- The upper half of an exoskeleton's shin, between the knee drive and a sliding lower bar. One design should serve both legs.
- Distances run down the shank from the knee axis.
- Knee: a tang 26 mm wide and 16 mm thick ends at 110 mm, with M6 threads in both edges at 82 and 102 mm.
- Cap over the tang: 42 mm wide and 5 mm thick, flush with the outer face from 70 to 116 mm, held by six M3 at ±16.5 mm, at 74.5, 92 and 111 mm. Its lower edge guides the shin cuff's slide.
- Lower bar: 36 × 16 mm, with cross grooves 2.6 mm wide and 1 mm deep every 5 mm on its outer face. It slides by 100 mm and locks by an M6 cam lever at 275 mm, which lifts 1.2 mm.
- Shin cuff: a 40 mm wide slide on the outer face, centred at 136 mm, clamped by M6 and stopped by a 3 mm pin 13 mm to one side.
- Strap plate on the inner face: four M4 at ±13 mm, at 122 and 135 mm.
- Loads: 143 N·m fore and aft, 1.25 kN along the shank.
- 120 a year.

Two bars must enter one slim body from opposite ends, so I mill it from 7075 bar, 26 mm thick and 42 to 48 mm wide. A pocket takes the knee's tang, with countersunk M6 screws from both edges. Around the lower pair of screws, the drive's 143 N·m makes about 45 MPa.

The lower bar lies in a channel open to the inner side, under a 5 mm outer web, which thins to 3 mm under the cuff's seat and in the recesses along its edges. At the seat, the 143 N·m makes about 46 MPa. Eight small teeth on the web, 0.8 mm high, sit in the bar's grooves. They carry the shank's load at 1,250 / (8 × 5.5 × 0.8) = 36 MPa, so the length does not depend on friction. The lever's 1.2 mm lift frees them.

The cuff's slide has a seat 2 mm deep across the outer face. Pin holes and strap screws are symmetrical, so the same part fits left and right.

The model, in FreeCAD:

```python
"""Upper shank. y runs up the shank from the knee's axis, so that distances down it are negative; z points to the outer side."""

import math
import FreeCAD as App
import Part
from FreeCAD import Vector

PITCH = {2.5: 0.45, 3: 0.5, 4: 0.7, 5: 0.8, 6: 1, 8: 1.25}
CLEAR = {2.5: 2.9, 3: 3.4, 4: 4.5, 5: 5.5, 6: 6.6}
SUNK_HEAD = 2.24  # ISO 10642: head over thread diameter
DOWEL_PRESS = 0.02
HALF = 27
LINK_T = 16
TANG_W = 26
T_SLOT = 10
SHANK_TOP, SHANK_END, SHANK_HALF, SOCKET_W, SOCKET_END = -70, -292, 13, 42, -116
TANG_END, TANG_SCREWS = -110, (-82, -102)
SHANK_CAP_SCREWS = [(x, y) for x in (-16.5, 16.5) for y in (-74.5, -92, -111)]
CHANNEL_TOP, SHANK_BOLT = -142, -275
LOWER_W = 36
LOWER_T = 16
RIB_PITCH = 5
RIB_GROOVE = 2.6
RIB_HALF = 12.5
SHANK_TEETH, TOOTH_H = range(SHANK_BOLT - 10, SHANK_BOLT + 21, 2 * RIB_PITCH), 0.8
SCALLOP, SCALLOP_DEPTH = [(30, -160), (13.5, -160), (13.5, -186), (19.5, -240), (30, -240)], 2
RAIL_Y = -136
RAIL_W = 40
RAIL_Z = 11
RAIL_PIN = 13
RAIL_PIN_D = 3
STRAP_PLATE_SCREWS = [(x, y) for x in (-13, 13) for y in (-122, -135)]
Z = Vector(0, 0, 1)


def at_z(spots, z):
    return [(x, y, z) for x, y in spots]


def figure(points, z, radii):
    """A polygon at height z, with each corner rounded by its own radius."""
    corners = [Vector(x, y, z) for x, y in points]
    ends, arcs = [], []
    for i, (p, r) in enumerate(zip(corners, radii)):
        if not r:
            ends.append((p, p))
            arcs.append(None)
            continue
        u = (corners[i - 1] - p).normalize()
        v = (corners[(i + 1) % len(corners)] - p).normalize()
        half = u.getAngle(v) / 2
        start, end = p + u * (r / math.tan(half)), p + v * (r / math.tan(half))
        middle = p + (u + v).normalize() * (r / math.sin(half) - r)
        ends.append((start, end))
        arcs.append(Part.Arc(start, middle, end).toShape())
    edges = []
    for i, arc in enumerate(arcs):
        edges.append(Part.LineSegment(ends[i - 1][1], ends[i][0]).toShape())
        if arc:
            edges.append(arc)
    return Part.Face(Part.Wire(edges))


def area(x0, y0, x1, y1, z, r):
    """A rounded rectangle between two corners, at height z."""
    return figure([(x0, y0), (x1, y0), (x1, y1), (x0, y1)], z, [r] * 4)


def slot(a, b, width, z):
    a, b = Vector(a[0], a[1], z), Vector(b[0], b[1], z)
    along = (b - a).normalize() * (width / 2)
    across = Vector(-along.y, along.x, 0)
    return Part.Face(Part.Wire([
        Part.LineSegment(a + across, b + across).toShape(),
        Part.Arc(b + across, b + along, b - across).toShape(),
        Part.LineSegment(b - across, a - across).toShape(),
        Part.Arc(a - across, a - along, a + across).toShape(),
    ]))


def holes(points, way, d, depth, mouth=0):
    """Holes drilled the given way, with a 90 degree mouth of that diameter."""
    tools = [Part.makeCylinder(d / 2, depth, Vector(*p), way) for p in points]
    if mouth:
        tools += [Part.makeCone(mouth / 2, d / 2, (mouth - d) / 2, Vector(*p), way) for p in points]
    return tools


def tapped(points, way, d, depth):
    """Blind threads, with the core drilled three pitches further."""
    return holes(points, way, d, depth) + holes(points, way, d - PITCH[d], depth + 3 * PITCH[d])


def sunk(points, way, d, depth):
    """Clearance holes for countersunk screws."""
    return holes(points, way, CLEAR[d], depth, SUNK_HEAD * d)


edge = [(SOCKET_W / 2, SHANK_TOP), (SOCKET_W / 2, -158), (24, -166), (24, -185), (22, -230), (22, SHANK_END)]
outline = [*edge, *((-x, y) for x, y in reversed(edge))]
radii = [15 if SHANK_END < y < SHANK_TOP else 0 for x, y in outline]
shank = figure(outline, -SHANK_HALF, radii).extrude(Z * (2 * SHANK_HALF))
shank = shank.makeChamfer(1.8, [e for e in shank.Edges if e.BoundBox.ZMin > SHANK_HALF - 0.01])

cuts = [
    Part.makeBox(2 * HALF, SHANK_TOP - SOCKET_END, SHANK_HALF - LINK_T / 2, Vector(-HALF, SOCKET_END, LINK_T / 2)),
    Part.makeBox(2 * HALF, SOCKET_END - RAIL_Y + RAIL_W / 2, SHANK_HALF - RAIL_Z,
                 Vector(-HALF, RAIL_Y - RAIL_W / 2, RAIL_Z)),
    area(-TANG_W / 2 - 0.05, 0, TANG_W / 2 + 0.05, TANG_END - 3.5, -LINK_T / 2, 3.2).extrude(Z * HALF),
    # channel of the lower bar
    area(-LOWER_W / 2 - 0.1, CHANNEL_TOP, LOWER_W / 2 + 0.1, SHANK_END - 10, LOWER_T / 2, 4.5).extrude(Z * -HALF),
]
for tool in cuts:
    shank = shank.cut(tool)

# teeth that lie in the lower bar's ribbing
teeth = []
for y in SHANK_TEETH:
    for side in (-1, 1):
        tooth = slot((side * (T_SLOT / 2 + 1), y), (side * (RIB_HALF - 1), y), RIB_GROOVE - 0.15, LOWER_T / 2)
        teeth.append(tooth.extrude(Z * -TOOTH_H))
shank = shank.multiFuse(teeth).removeSplitter()

cuts = []
for side in (-1, 1):  # the waist of the outer face, stepped and not sloping
    waist = figure([(side * x, y) for x, y in SCALLOP], SHANK_HALF, [3.2] * len(SCALLOP))
    cuts.append(waist.extrude(Z * -SCALLOP_DEPTH))
cuts.append(slot((0, -226), (0, -260), 4, SHANK_HALF).extrude(Z * -SHANK_HALF))  # sight slit
for x in (-14, 14):  # flutes
    cuts.append(slot((x, SHANK_BOLT + 19), (x, SHANK_BOLT - 13), 3.2, SHANK_HALF).extrude(Z * -1))
cuts += holes([(0, SHANK_BOLT, 0)], Z, CLEAR[6], SHANK_HALF)
cuts += tapped([(0, RAIL_Y, RAIL_Z)], Z * -1, 6, 13)
cuts += holes([(side * RAIL_PIN, RAIL_Y, RAIL_Z) for side in (-1, 1)], Z * -1, RAIL_PIN_D - DOWEL_PRESS, 7.5, RAIL_PIN_D + 0.6)
cuts += tapped(at_z(SHANK_CAP_SCREWS, LINK_T / 2), Z * -1, 3, 6.5)
cuts += tapped(at_z(STRAP_PLATE_SCREWS, -SHANK_HALF), Z, 4, 10)
for side in (-1, 1):
    cuts += sunk([(side * SOCKET_W / 2, y, 0) for y in TANG_SCREWS], Vector(-side, 0, 0), 6, 10)
for tool in cuts:
    shank = shank.cut(tool)

result = shank.removeSplitter()
Part.show(result)
```
